At the end of a therapy chair's screen arm, a touchscreen unit must be fixed to a welded steel tube. The unit has the VESA 75 pattern: four M4 threads on a 75 mm square, behind a 3 mm lid. From the pattern's centre, the tube's axis lies 38 mm higher and meets the screen squarely; the tube is 50 mm high and 25 mm wide. M4 × 16 screws go in from the tube's side, and the threads are 10 mm deep. An operator may press a button 160 mm to one side of centre with 100 N. The screen must come off for service. One per chair, 60 a year.

A flat plate welded to the tube's end is enough, laser-cut from S235 and coated with the arm.

It is 100 mm wide, which leaves 12.5 mm outside the VESA holes. Downward it ends 50 mm below the pattern's centre, but upward it reaches 75 mm. The tube's top is at 63 mm, so the weld has 12 mm of plate above it. The four 4.5 mm holes are 25 mm clear of the tube's sides, measured to their centres, so a key reaches every screw.

The plate is 5 mm thick. With the 3 mm lid, an M4 × 16 screw then has 8 mm in its 10 mm thread.

A 100 N press acts 147 mm from the tube's side and makes 14.7 N m. Taken over the tube's 50 mm height alone, the plate sees about 71 MPa.

The part in CadQuery (millimetres):

```python
"""Screen plate. VESA 75, about the origin."""

import cadquery as cq

CLEAR = {3: 3.4, 4: 4.5, 5: 5.5, 6: 6.6, 8: 9, 10: 11, 12: 13.5}
VESA = 75
VESA_PLATE = (100, 125, 5)

w, h, t = VESA_PLATE
plate = (
    cq.Workplane("XY")
    .center(0, (h - w) / 2)
    .rect(w, h)
    .extrude(t)
    .edges("|Z")
    .fillet(8)
)
holes = cq.Workplane("XY").rarray(VESA, VESA, 2, 2).circle(CLEAR[4] / 2).extrude(t)

result = plate.cut(holes)
```
